A rubber seal runs round the rim of a suction plate and would peel off when the lifter is pulled from a sticky slab; four of these hold it, 1,600 a year. Take the top of an M10 weld nut as the datum. The seal's upright outer face is 50 mm outward from the bolt's axis, and its flange covers the outer 30 mm of that distance, with its top to be held level with the nut. Below, a soft sponge face starts 18 mm under the datum and must stay free; the slab itself is 26 mm under it. The bolt has a 20 mm washer, and wet stone is the usual surroundings.

The clip has to press the flange down and keep the seal's wall from moving outward, which is a job for one angle. It is cut from 3 mm S235, 25 wide, and folded once, then deburred and zinc-plated, since bare steel would rust on wet stone.

The flat leg lies on both the nut and the flange, so the nut's height sets the squeeze and the bolt can't crush the rubber. It runs 14 mm past the bolt's axis and fully supports the washer's 10 mm radius. The hole is 11 mm for the M10 bolt.

The turned-down leg bears on the seal's outer face, 50 mm from the axis. It ends 17 mm below the datum. That is 1 mm above the sponge and 9 mm above the slab, so steel never touches the stone. The inside radius equals the sheet's 3 mm.

The model, in build123d:

```python
"""Clip."""

from build123d import *

MEDIUM = 3
M10_CLEAR = 11
SEAL_WIDTH = 340
CLIP_Y = 120
CLIP_WIDTH = 25
CLIP_TAIL = 14
CLIP_LEG = 20


def angle_profile(run, drop, t):
    """A leg along X with a flange hanging from its end, inside radius t; the origin is the inside corner."""
    with BuildSketch(mode=Mode.PRIVATE) as sketch:
        Polygon((-run, 0), (0, 0), (0, t - drop), (t, t - drop), (t, t), (-run, t), align=None)
        fillet(sketch.vertices().sort_by_distance((0, 0, 0))[0], t)
        fillet(sketch.vertices().sort_by_distance((t, t, 0))[0], 2 * t)
    return sketch.sketch


reach = SEAL_WIDTH / 2 - CLIP_Y
with BuildPart() as part:
    with BuildSketch(Plane.XZ):
        with Locations((reach, 0)):
            add(angle_profile(reach + CLIP_TAIL, CLIP_LEG, MEDIUM))
    extrude(amount=CLIP_WIDTH / 2, both=True)
    Hole(M10_CLEAR / 2)

result = part.part
```
